Two folding blades need a carrier on top of a drone motor. The datum is the motor's flat top, on the shaft's axis.
- The shaft ends in a spigot 10.9 mm across and 1.5 mm high, which centres the carrier.
- The motor has two M3 threads, 20 mm either side of the axis. The blades pivot about the same two lines.
- Each blade root is 4.5 mm thick, rounded to 9 mm radius, with a 6.2 mm bore. From there its flanks run straight, 18 mm apart, to 14 mm outward of the pivot's axis. Two 0.5 mm washers and a spring 0.7 mm high when fitted share its pivot. A flat plate closes the stack from above.
- The spring alone may set the blade's friction.
- Blades swing 90° each way, then stop.
- At 4,700 rpm each blade pulls outward with about 730 N and lifts 25 N.
- Outdoors; 320 a year.

The outward pull decides the material. Each blade turns on a 6 mm hollow pivot that is one piece with the base. The pull acts 2.75 mm above the base, so even without help from the top plate the bending is 730 × 2.75 / 19.5 mm³ = 103 MPa. At the centre bore two lands of 2 x 3 mm remain, with 730 / 12 = 61 MPa of tension; the screws hold the base flat. 7075-T6 carries both easily.

The pivots stand 6.2 mm above the 3 mm base: 4.5 for the root, 1 for washers and 0.7 for the spring. The top plate therefore clamps on the pivots, and screw torque never reaches the blade. M3 screws pass through them into the motor.

Four 4 mm posts, at 9 and 8 mm from the centre lines, meet the blade roots at 90°. An 11 mm bore fits the spigot. Pivots, posts and bore are milled in one set-up, which keeps them true to each other. Hard anodising protects the pivots from wear.

The part in CadQuery (millimetres):

```python
"""Propeller hub."""

import cadquery as cq

CLOSE_M3 = 3.2
SHAFT_HEAD = (11, 1.5)
PIVOT_R = 20
PIVOT_D = 6
HUB_T = 3
HUB_END = 9.5
HUB_WAIST = 11
ROOT_T = 4.5
WASHER_T = 0.5
POST_AT, POST_D = (9, 8), 4
WAVE_GAP = 0.7  # a spring washer of one wave, its rims on the hub plate, presses the blade between its PTFE washers with 23 N, and 0.1 more or less in the stack changes that by 3
HUB_H = HUB_T + ROOT_T + 2 * WASHER_T + WAVE_GAP
BOTH = (-1, 1)
HUB_POSTS = [(sx * POST_AT[0], sy * POST_AT[1]) for sx in BOTH for sy in BOTH]
PIVOTS = [(sx * PIVOT_R, 0) for sx in BOTH]


def hub_plate():
    notches = (
        cq.Workplane("XY")
        .rarray(1, 2 * HUB_WAIST + 3, 1, 2)
        .circle(5)
        .extrude(HUB_T)
    )
    return (
        cq.Workplane("XY")
        .rect(2 * (PIVOT_R + HUB_END), 2 * HUB_WAIST)
        .extrude(HUB_T)
        .edges("|Z")
        .fillet(HUB_END)
        .cut(notches)
    )


posts = cq.Workplane("XY").pushPoints(HUB_POSTS).circle(POST_D / 2).extrude(HUB_H)
pivots = cq.Workplane("XY").pushPoints(PIVOTS).circle(PIVOT_D / 2).extrude(HUB_H)

result = (
    hub_plate()
    .union(posts)
    .union(pivots)
    .faces(">Z")
    .workplane(origin=(0, 0, 0))
    .pushPoints(PIVOTS)
    .hole(CLOSE_M3)
    .faces(">Z")
    .workplane(origin=(0, 0, 0))
    .hole(SHAFT_HEAD[0])
)
```
